The moving member of an 80 mm pneumatic slide runs on two rows of 6.35 mm balls, with centres at x = ±17, in cages 2.8 mm thick and 9.4 mm high that are centred on them. Take heights from the ball centres and lengths from the front end. The load sits at +7 on M5 screws and 7 mm centring sleeves, every 10 mm from 9 to 89. A front plate joins at x = ±9, height +0.5, with M5 screws and 7 mm sleeves. Behind each ball row lies a glued toothed strip, 1.8 mm square and 50 mm long, its back 5.2 mm from the ball centres and its middle 97.4 mm from the front; a pinion in the ball cage rolls on it and keeps the cage in step. The side walls stand at x = ±19.4 and end at +6.5, with 0.5 mm chamfers. A ledge lies underneath at -5.7, and there is room for 156 mm of length. At the rear, one stop strikes at x = -1, height -1.5, on a steel button with a bonded 4 mm pin, 5 mm long. A second hangs underneath in a holder, at x = 10, height -13, and brings up to 280 N, with 6.4 N m of yaw at normal pressure. The holder has a tongue 12 mm wide, 4 mm long and 1.5 mm high, at x = 7 and 5.5 mm from the rear end, and two M4 screws at x = -1.3, 13 and 21.5 mm from that end. Dust must be kept off the balls. We need 200 a year, as light as practical.

Ball contact decides the material. The raceways need a hard ground surface, while the rest has to stay tappable, so I mill stainless 420, induction harden the raceways only and grind them. Each is a 90 degree vee with a round relief at its root for the wheel's edge. They run out through the rear end and stop 15 mm short of the front, where the plate screws go in.

The stem is 30.8 mm wide. Above it a lip widens the top to 38 mm, which covers the gap over the balls and leaves 0.4 mm sideways to each wall. Between the chamfered edges the slit is 0.6 mm wide: the lip keeps falling chips off the balls, but fine dust still gets in, so that need is missed. A fixed cover would stand in the load's way: a light hood must ride on the load, reach down outside both walls and roof the stretch of guide that the table bares behind it as it runs out, and a trial in dust must prove it. Underneath, a cross slot takes the second stop's push and two M4 threads hold it. Two long pockets, 8 mm deep, take out weight.

CAD program (build123d, mm):

```python
"""Table. y runs back from its front end; z = 0 lies 33 mm below the ball centres."""

import math
from collections import namedtuple
from build123d import *

PITCH = {3: 0.5, 4: 0.7, 5: 0.8, 6: 1.0, 8: 1.25}
SLEEVE = {7: (5.3, 3.0), 5: (3.2, 2.4)}  # centring sleeves by outside diameter: bore, length
DRILL_POINT, JIG_POINT = 140, 118  # carbide drills on mill and lathe, steel drills in a jig
STROKE, OUT = 80.0, 26.0
BALL_D = 6.35
BALL_X = 17.0
BALL_Z = 33.0
PRELOAD = 0.001  # at each of a ball's four contacts: 9 N
VEE = (BALL_D / 2 - PRELOAD) * math.sqrt(2)  # from a ball's centre to the root of its 90 degree raceway
RELIEF_R, RELIEF_AT = 0.8, 0.6  # the round relief for the grinding wheel, and its centre from the root
CAGE_L = 71.0
CAGE_Y = CAGE_L / 2 + (STROKE - OUT) / 2  # at full stroke the cage is flush with the body's front
CAGE_MODULE = 0.4
CAGE_TEETH = 19
CAGE_RACK = 1.8
CAGE_RACK_L = 50.0
CAGE_RACK_SEAT = 2.0
CAGE_PITCH_R, CAGE_TOOTH = CAGE_MODULE * CAGE_TEETH / 2, math.pi * CAGE_MODULE
TABLE_L, TABLE_W, TABLE_STEM, TABLE_Z, TABLE_TOP, TABLE_LIP, LIP_CHAMFER = 153.0, 38.0, 30.8, 28.0, 40.0, 1.5, 1.0
RACE_START = 18.0
GRID = 10.0
TABLE_ROW = [9.0 + GRID * k for k in range(9)]
TABLE_POCKET_X, TABLE_POCKET = 7.2, (5.6, 108.0, 8.0)  # lightening pockets underneath: width, length, depth
TABLE_POCKET_Y, TABLE_POCKET_R = 70.0, 0.75
PLATE_T = 12.0
PLATE_GAP = 2.0
PLATE_SCREWS = [(-9.0, 33.5), (9.0, 33.5)]
BACK_STOP = (-1.0, 31.5)
LUG_SCREWS = [(-1.3, -13.0), (-1.3, -21.5)]
TONGUE_AT = (7.0, -5.5)
TONGUE_SLOT = (12.4, 4.1, 1.7)
BUTTON_PIN = (4.0, 5.0)
BODY_Y = PLATE_T + PLATE_GAP + OUT
SIDES = {"+X": (0, 90, 0), "-X": (0, -90, 0), "+Y": (-90, 0, 0), "-Y": (90, 0, 0), "+Z": (0, 0, 0), "-Z": (180, 0, 0)}
HIGH = (Align.CENTER, Align.CENTER, Align.MAX)


def at(x, y, z, side="+Z", turn=0):
    """A place whose z axis looks out of that side."""
    return Location((x, y, z), SIDES[side]) * Rot(0, 0, turn)


def on_y(y, points):
    return [(x, y, z) for x, z in points]


Holes = namedtuple("Holes", "name side points cuts angle", defaults=[DRILL_POINT])
Cut = namedtuple("Cut", "kind d depth pitch", defaults=[0])


def tapped(d, depth, pitch=None, on_to=None):
    pitch = pitch or PITCH[d]
    return [Cut("drill", round(d - pitch, 1), on_to or depth + 3 * pitch), Cut("tap", d, depth, pitch)]


def tapped_through(d, wall, pitch=None):
    return tapped(d, wall + 2 * (pitch or PITCH[d]), pitch, on_to=wall + 0.5)


def seat(d, depth):
    return [Cut("seat", d, depth)]


def sleeve_seat(d=7, coat=0.0):
    return seat(d + coat, SLEEVE[d][1] / 2 + 0.1)


def reamed(d, depth):
    return [Cut("drill", round(d - 0.14, 1), depth + 1), Cut("ream", d, depth)]


def cut_holes(table):
    """Sinks a table of holes into the piece that is being built."""
    for holes in table:
        with Locations(*[at(*point, holes.side) for point in holes.points]):
            for cut in holes.cuts:
                r = cut.d / 2
                if cut.kind == "chamfer":
                    Cone(r - cut.depth - 0.3, r, cut.depth + 0.3, align=HIGH, mode=Mode.SUBTRACT)
                    continue
                Cylinder(r, cut.depth, align=HIGH, mode=Mode.SUBTRACT)
                if cut.kind == "drill":
                    with Locations((0, 0, -cut.depth)):
                        Cone(0, r, r / math.tan(math.radians(holes.angle / 2)), align=HIGH, mode=Mode.SUBTRACT)


def slot_between(plane, a, b, w):
    with BuildSketch(plane) as slot:
        SlotCenterPoint(((a[0] + b[0]) / 2, (a[1] + b[1]) / 2), b, w)
    return slot.sketch


def across(y):
    """The x-z plane at that y."""
    return Plane.XZ.offset(-y)


BACK = (0, 1, 0)
CAGE_RACK_BACK = CAGE_PITCH_R - CAGE_MODULE + CAGE_RACK  # from a ball's centre
CAGE_RACK_OFF = round((STROKE / 2 - OUT) / 2 / CAGE_TOOTH) * CAGE_TOOTH  # whole teeth from the pinion to the middle of its run
TABLE_RACK_Y = CAGE_Y + BODY_Y - PLATE_T + CAGE_RACK_OFF - CAGE_TOOTH / 2


def rack_seat_ends(y):
    return [y + s * (CAGE_RACK_L / 2 - 0.3) for s in (-1, 1)]


def rack_seat(x, y, z):
    """The floor of a cage rack's seat."""
    return slot_between(Plane.YZ.offset(x), *[(end, z) for end in rack_seat_ends(y)], CAGE_RACK_SEAT)


TABLE_VEE = TABLE_STEM / 2 - BALL_X + VEE
TABLE_HOLES = [
    Holes("load screws", "+Z", [(0, y, TABLE_TOP) for y in TABLE_ROW], tapped_through(5, TABLE_TOP - TABLE_Z) + sleeve_seat()),
    Holes("holder screws", "-Z", [(x, TABLE_L + y, TABLE_Z) for x, y in LUG_SCREWS], tapped(4, 7.2)),
    Holes("front plate screws", "-Y", on_y(0, PLATE_SCREWS), tapped(5, 10.5) + sleeve_seat()),
    Holes("strike button", "+Y", on_y(TABLE_L, [BACK_STOP]), reamed(BUTTON_PIN[0], BUTTON_PIN[1] + 0.5), JIG_POINT),
]


def table_pockets():
    w, length, _ = TABLE_POCKET
    return [slot_between(Plane.XY.offset(TABLE_Z), (s * TABLE_POCKET_X, TABLE_POCKET_Y - (length - w) / 2), (s * TABLE_POCKET_X, TABLE_POCKET_Y + (length - w) / 2), w) for s in (-1, 1)]


def tongue_outline(size, end=0.0):
    """The holder's tongue or its slot, under a table that ends at that y."""
    with BuildSketch(Plane.XY.offset(TABLE_Z)) as outline:
        with Locations((TONGUE_AT[0], end + TONGUE_AT[1])):
            SlotOverall(size[0], size[1])
    return outline.sketch


stem, lip = TABLE_STEM / 2, TABLE_TOP - TABLE_LIP
with BuildPart() as table:
    with BuildSketch(Plane.XZ):
        Polygon((0, TABLE_Z), (stem, TABLE_Z), (stem, lip), (TABLE_W / 2 - LIP_CHAMFER, lip), (TABLE_W / 2, lip + LIP_CHAMFER), (TABLE_W / 2, TABLE_TOP), (0, TABLE_TOP), align=None)
        mirror(about=Plane.YZ)
    extrude(amount=TABLE_L, dir=BACK)
    for s, side in ((1, "+X"), (-1, "-X")):  # raceways
        with BuildSketch(across(RACE_START)):
            with Locations((s * stem, BALL_Z)):
                RegularPolygon(TABLE_VEE, 4)
            with Locations((s * (stem - TABLE_VEE + RELIEF_AT), BALL_Z)):
                Circle(RELIEF_R)
        extrude(amount=TABLE_L - RACE_START, dir=BACK, mode=Mode.SUBTRACT)
        with Locations(at(s * stem, RACE_START, BALL_Z, side)):
            Cone(0, TABLE_VEE - 0.01, TABLE_VEE - 0.01, align=HIGH, mode=Mode.SUBTRACT)
            with Locations((0, 0, RELIEF_AT - TABLE_VEE)):
                Sphere(RELIEF_R - 0.01, mode=Mode.SUBTRACT)
        extrude(rack_seat(s * (BALL_X - CAGE_RACK_BACK), TABLE_RACK_Y, BALL_Z), amount=s * TABLE_VEE, mode=Mode.SUBTRACT)
    for pocket in table_pockets():
        extrude(pocket, amount=TABLE_POCKET[2], mode=Mode.SUBTRACT)
        fillet(table.edges(Select.LAST).group_by(Axis.Z)[-1], TABLE_POCKET_R)
    extrude(tongue_outline(TONGUE_SLOT, TABLE_L), amount=TONGUE_SLOT[2], mode=Mode.SUBTRACT)
    cut_holes(TABLE_HOLES)

result = table.part
```
